A drone's lower shell, 1.5 mm thick, has a camera opening of 108 × 180 mm with 15 mm corners. The sill borders it inside, stiffens the cut edge and carries the removable cover. Measure from the opening's centre, and upward from the belly's outside. The belly is nearly flat and rises about 3 mm by the long edges. Four M3 screws hold the cover at 28 mm to each side and 83 mm fore and aft. Its 10 mm bosses end at a height of 4 mm. A camera plate of 98 × 96 mm must pass through at the centre. A frame stands 19 mm behind the opening, and the space above is free for 25 mm. Air loads on the cover stay near 6 N, but the screws are opened often. Yearly need: 100.

Two things decide this part: the plate has to pass, and the screws need threads that last. It is printed in PA12, which follows the belly's curve without a forming tool.

A flange 1.7 mm thick reaches 9 mm beyond the opening and is bonded to the shell. Inside it stands a ring with a 2.5 mm wall that rises to 13 mm above the belly's outside. This upright wall gives the cut edge its stiffness, and its foot is the ledge under the cover's rim. The clear width is 102 mm, which leaves 2 mm on each side of the plate.

At each screw a 14 mm boss carries a 10.8 mm recess up to the 4 mm height, so the cover's bosses find their places. Above it a 4 mm hole with a lead-in takes a melted-in brass insert, because threads cut in nylon would wear. The bosses reach into the opening only near its ends, clear of the plate.

CAD program (CadQuery, mm):

```python
"""Belly sill, in the drone's coordinates: Y runs aft and Z up.

The opening's centre lies at x = 0, y = 245, and the belly's outside there at z = 178.
"""

import math
import cadquery as cq

SIDES = (1, -1)  # left, right
GLUE = 0.2  # bond line of the shells
LEAD_IN = 0.5  # chamfer of bores and spigots
HULL_WALL = 1.5
PARTING = 252  # the widest line, where the two shells meet
HULL_DRAFT = 0.025
HULL = [  # y, half width, belly, back, fullness above and below
    (-364, 3, 250, 254, 2, 2), (-361, 13, 241, 263, 2, 2), (-352, 25, 230, 275, 2, 2.1), (-335, 38, 218, 287, 2.1, 2.2),
    (-300, 54, 206, 304, 2.2, 2.4), (-250, 70, 197, 323, 2.3, 2.7), (-150, 91, 187, 349, 2.5, 3.1), (-50, 103, 181, 368, 2.7, 3.4),
    (50, 108, 178, 378, 3, 3.6), (180, 108, 178, 380, 3.2, 3.6), (300, 103, 178, 376, 3.2, 3.6), (400, 94, 178, 370, 3, 3.4),
    (520, 76, 192, 360, 2.7, 2.8), (660, 56, 211, 347, 2.4, 2.4), (840, 40, 226, 331, 2.2, 2.2), (1000, 30, 233, 317, 2.2, 2.2),
    (1240, 17, 239, 301, 2.2, 2.2)]
BELLY_Y, BELLY_HATCH = 245, (108, 180, 15)  # payload opening
BELLY_SCREWS = [(s * 28, BELLY_Y + e * 83) for e in SIDES for s in SIDES]
BELLY_SEAT = 182


def posts(places, z0, z1, d):
    return cq.Workplane("XY", origin=(0, 0, z0)).pushPoints(places).circle(d / 2).extrude(z1 - z0)


def lead_in(part, places, z, d):
    """Chamfers the mouths of upward bores of diameter d."""
    for x, y in places:
        part = part.cut(cq.Solid.makeCone(d / 2 + 2 * LEAD_IN, d / 2 - LEAD_IN, 3 * LEAD_IN, cq.Vector(x, y, z - LEAD_IN), cq.Vector(0, 0, 1)))
    return part


def slab(centre, size, z0, z1, grow=0):
    """An upright prism with round corners; size is width, length and corner radius."""
    return (
        cq.Workplane("XY", origin=(*centre, z0))
        .rect(size[0] + 2 * grow, size[1] + 2 * grow)
        .extrude(z1 - z0)
        .edges("|Z")
        .fillet(size[2] + grow)
    )


def even(rows, count, weight=2):
    """Rows at even steps, on curves that pass through the given ones and never overshoot them."""
    steps = [math.hypot(b[0] - a[0], weight * max(abs(v - u) for u, v in zip(a[1:], b[1:]))) for a, b in zip(rows, rows[1:])]
    rates = [[(v - u) / h for u, v in zip(a, b)] for a, b, h in zip(rows, rows[1:], steps)]
    slopes = [rates[0], *([2 * p * q / (p + q) if p * q > 0 else 0 for p, q in zip(a, b)] for a, b in zip(rates, rates[1:])), rates[-1]]
    out = []
    for i in range(count):
        s, k = i * sum(steps) / (count - 1), 0
        while k < len(steps) - 1 and s > steps[k]:
            s, k = s - steps[k], k + 1
        t, h = s / steps[k], steps[k]
        out.append([(1 + 2 * t) * (1 - t) ** 2 * a + t * (1 - t) ** 2 * h * p + t * t * (3 - 2 * t) * b + t * t * (t - 1) * h * q
                    for a, b, p, q in zip(rows[k], rows[k + 1], slopes[k], slopes[k + 1])])
    return out


def half_outline(row, side, mid, draft):
    """Seventeen evenly spaced points over (side 1) or under (-1) the widest line of a section."""
    y, half, z0, z1, above, below = row
    high, power = (z1 - mid, above) if side > 0 else (z0 - mid, below)
    turns = [k * math.pi / 400 for k in range(401)]
    rise = [math.sin(t) ** (2 / power) if 0 < k < 400 else 0 for k, t in enumerate(turns)]
    fine = [((half - draft * abs(high) * r) * math.copysign(abs(math.cos(t)) ** (2 / power), math.cos(t)), mid + high * r) for t, r in zip(turns, rise)]
    run = [0]
    for a, b in zip(fine, fine[1:]):
        run.append(run[-1] + math.dist(a, b))
    points, i = [], 0
    for s in (run[-1] * k / 16 for k in range(17)):
        while i < 399 and run[i + 1] <= s:
            i += 1
        x, z = (a + (b - a) * (s - run[i]) / (run[i + 1] - run[i]) for a, b in zip(fine[i], fine[i + 1]))
        points.append(cq.Vector(x, y, z))
    return points


def sections(rows, count, side, inset=0, mid=0, draft=0, weight=2):
    """The upper or lower curves of a body along Y, inset from its surface."""
    grid = [half_outline(row, side, mid, draft) for row in even(rows, count, weight)]
    curves = []
    for k, ring in enumerate(grid):
        points = []
        for j, p in enumerate(ring):
            along = grid[min(k + 1, count - 1)][j] - grid[max(k - 1, 0)][j]
            across = ring[j + 1] - ring[j - 1] if 0 < j < 16 else cq.Vector(0, 0, side if j == 0 else -side)
            q = p - along.cross(across).normalized() * (side * inset)
            points.append(q + along * ((points[0].y - q.y) / along.y) if points else q)
        step = (points[1] - points[0]).Length
        ends = [cq.Vector(-draft, 0, up * side).normalized() * step for up in SIDES]
        curves.append(cq.Edge.makeSpline(points, tangents=ends, parameters=[float(j) for j in range(17)], scale=False))
    return curves


def body(rows, count, inset=0, mid=0, draft=0, weight=2):
    return cq.Solid.makeLoft([cq.Wire.assembleEdges(pair) for pair in zip(*(sections(rows, count, side, inset, mid, draft, weight) for side in SIDES))])


HULL_SECTIONS = 52
LINING = HULL_WALL + GLUE  # what is bonded inside the shells lies this far under the outside


def hull(inset=0):
    return body(HULL, HULL_SECTIONS, inset, PARTING, HULL_DRAFT)


part = (
    slab((0, BELLY_Y), BELLY_HATCH, 170, 200, 9)
    .cut(hull(2 * LINING))
    .union(slab((0, BELLY_Y), BELLY_HATCH, 170, BELLY_SEAT + 9, -0.5))
    .cut(slab((0, BELLY_Y), BELLY_HATCH, 160, 210, -3))
    .union(posts(BELLY_SCREWS, 170, BELLY_SEAT + 7, 14))
    .intersect(hull(LINING))
    .cut(posts(BELLY_SCREWS, 170, BELLY_SEAT, 10.8))
    .cut(posts(BELLY_SCREWS, 170, 200, 4))
)

result = lead_in(part, BELLY_SCREWS, BELLY_SEAT, 4)
```
